Sixteen moulded contact plates and a guide block stand side by side in a connector. Something across their backs must hold them on pitch until their tails are in the card.
- Each has one plastic stud, 0.9 wide, 1.8 high, with 0.25 corner radii (mm). From the guide block's stud, the plates' studs follow at 6.9 and then every 1.9, up to 35.4.
- No stud may stray more than 0.05 sideways.
- The studs' ends are melted into heads 0.35 larger all round. Part and heads together may stand 1.1 off the backs.
- Room from the first stud's centre: 2.0 to the left, 37 to the right, 5.3 up, 3.6 down.
- Handling loads only; once fitted, the card carries the plates.
- Air up to 70 °C, no corrosion.
- 200,000 a year.

Pitch over 35.4 mm is the whole task. A moulded comb would be simple, but a change of 0.2% in its shrinkage moves the last slot 0.07 mm, more than the 0.05 mm allowed. Slots punched in steel stay where the die puts them.

The part is a flat strip of 304 stainless, 0.5 mm thick and 7.3 mm high. It is stamped in a progressive die and tumbled, and needs no plating. Half a millimetre leaves 0.6 mm for the melted heads.

Its 17 slots are 1.0 x 1.9 mm, which gives each stud 0.05 mm a side. Between neighbouring slots 0.9 mm of metal remains, and 0.7 mm beyond the last one, so the punches don't tear the edge. Each end has a small notch.

The model, in CadQuery:

```python
"""Stiffener. The guide block's stud, the first, has its centre at x = -6.9, z = 0.8; the plates' backs are at y = 23.4."""

import cadquery as cq

COLUMNS = 16
COL_PITCH = 1.9
SLIP = 0.05
RIGHT = (COLUMNS - 1) * COL_PITCH + 1.2
REAR = 23.4
BLOCK_STUD_X = -6.9
STIFFENER_X, STIFFENER_Z, STIFFENER_T = (-8.75, RIGHT), (-1.7, 5.6), 0.5
END_NOTCH, END_NOTCH_Z = (2.0, 1.4), 3.7
STUD_W, STUD_H, STUD_R, STUD_Z = 0.9, 1.8, 0.25, 0.8
STUDS_X = [BLOCK_STUD_X, *[c * COL_PITCH for c in range(COLUMNS)]]


def facing(y):
    """Workplane with x and z as its axes; it extrudes to the front."""
    return cq.Workplane("XZ", origin=(0, y, 0))


def make_stiffener():
    """A strip across the back that holds the wafers and the guide block on their pitch."""
    strip = (
        facing(REAR)
        .moveTo(sum(STIFFENER_X) / 2, sum(STIFFENER_Z) / 2)
        .rect(STIFFENER_X[1] - STIFFENER_X[0], STIFFENER_Z[1] - STIFFENER_Z[0])
        .extrude(-STIFFENER_T)
    )
    notches = (
        facing(REAR)
        .pushPoints([(x, END_NOTCH_Z) for x in STIFFENER_X])
        .rect(*END_NOTCH)
        .extrude(-STIFFENER_T)
    )
    studs = (
        facing(REAR)
        .pushPoints([(x, STUD_Z) for x in STUDS_X])
        .rect(STUD_W + 2 * SLIP, STUD_H + 2 * SLIP)
        .extrude(-STIFFENER_T)
        .edges("|Y")
        .fillet(STUD_R + SLIP)
    )
    return strip.cut(notches).cut(studs)


result = make_stiffener()
```
